A sheet-steel hood over a dust filter is hinged at one end and held down at the other by two M6 hand knobs. This part closes the hood's free end and takes the knobs. Measured from the shelf below, the hood's roof has its underside 125 mm up; its sides are 264 mm apart inside, and its end is to be closed 237 mm from the hood's middle. The knobs stand 20 mm outside that end and 120 mm apart, and draw down onto 4 mm spacers, which lie in a 6 mm foam seal that must be squeezed evenly. The filter's own seal pushes the hood up with 300 N, about half of which reaches the knobs. Yearly need: 300.

End wall and clamping flange are one L-shaped piece, so no joint lies between the knobs and the wall they hold. It is S235, laser-cut with one bend, welded between the hood's sides and under its roof, and coated with them.

The flange reaches 33 mm out from the wall, which puts the knobs' 6.6 mm holes well inside its edge. It lies flat over the foam across the full 264 mm and stops on the spacers, so the foam is squeezed to 4 mm however hard the knobs are turned.

Strength is no issue: 150 N on a 20 mm lever is 3 N m, or 8 MPa. Stiffness between and beside the knobs matters more, since under a flange that bows, the fan on the hood's roof would draw in outside air instead of pulling it through the filter. At 3 mm it is 3.4 times as stiff as 2 mm sheet.

The wall's upper corners are rounded to 2 mm to fit the bend inside the hood.

The part in build123d (millimetres):

```python
"""Lid foot."""

import math
from build123d import *

GASKET_SHUT = 4
LID, LID_T, LID_FOOT_T, LID_TOE, LID_KNOBS = (474, 268, 123), 2, 3, -270, [(-257, y) for y in (-60, 60)]
X = Vector(1, 0, 0)
UNDER = (Align.CENTER, Align.CENTER, Align.MAX)
CLEAR = {3: 3.4, 4: 4.5, 5: 5.5, 6: 6.6, 8: 9, 10: 11}  # clearance holes; a tapped hole is drawn at its thread's size


def sin(angle):
    return math.sin(math.radians(angle))


def tan(angle):
    return math.tan(math.radians(angle))


def outline(*corners):
    """A flat shape through corners (u, v), or (u, v, radius) where they are rounded."""
    points, turns = [Vector(*c[:2]) for c in corners], []
    for k, point in enumerate(points):
        back, on = (points[k - 1] - point).normalized(), (points[(k + 1) % len(points)] - point).normalized()
        half, radius = back.get_angle(on) / 2, corners[k][2] if len(corners[k]) > 2 else 0
        reach, bulge = radius / tan(half), radius / sin(half) - radius
        turns.append([point + back * reach, point + (back + on).normalized() * bulge, point + on * reach] if radius else [point])
    with BuildSketch() as sketch:
        with BuildLine():
            for k, turn in enumerate(turns):
                Line(turns[k - 1][-1], turn[0])
                if len(turn) > 1:
                    ThreePointArc(*turn)
        make_face()
    return sketch.sketch


def mirrored(*corners):
    """The corners of an outline that is alike on both sides of u = 0, from those of its right half."""
    return [*corners, *[(-c[0], *c[1:]) for c in reversed(corners)]]


def holes(diameter, points, plane=Plane.XY, depth=None):
    """Holes in the part being built, square to the plane: right through, or so deep below it."""
    with Locations(*[plane * Pos(*p) for p in points]):
        Cylinder(diameter / 2, depth or 4000, align=UNDER if depth else Align.CENTER, mode=Mode.SUBTRACT)


def folded(points, thickness, radius):
    """The section of bent sheet whose right-hand face runs through the points (u, v), or (u, v, radius); radius is inside the bends."""
    ways = [(Vector(b[:2]) - Vector(a[:2])).normalized() for a, b in zip(points, points[1:])]
    lefts = [Vector(-w.Y, w.X) for w in ways]
    near, far = [], []
    for k, (u, v, *own) in enumerate(points):
        before, after, inside = lefts[max(k - 1, 0)], lefts[min(k, len(ways) - 1)], own[0] if own else radius
        q = Vector(u, v) + (before + after) * (thickness / (1 + before.dot(after)))
        radii = [] if k in (0, len(ways)) else [inside + thickness, inside][:: 1 if before.cross(after).Z > 0 else -1]
        near.append((u, v, *radii[:1]))
        far.append((q.X, q.Y, *radii[1:]))
    return outline(*near, *reversed(far))


LID_TOP = GASKET_SHUT + LID[2]


def lid_end_outline():
    return Plane.YZ * outline(*mirrored((LID[1] / 2 - LID_T, GASKET_SHUT), (LID[1] / 2 - LID_T, LID_TOP - LID_T, LID_T)))


wall, t = LID_FOOT_T - LID[0] / 2, LID_FOOT_T
with BuildPart() as foot:
    extrude(Plane.XZ * folded([(LID_TOE, GASKET_SHUT), (wall, GASKET_SHUT), (wall, LID_TOP)], t, t), amount=LID[1] / 2, both=True)
    extrude(lid_end_outline(), amount=300, dir=-X, mode=Mode.INTERSECT)
    holes(CLEAR[6], LID_KNOBS)

result = foot.part
```
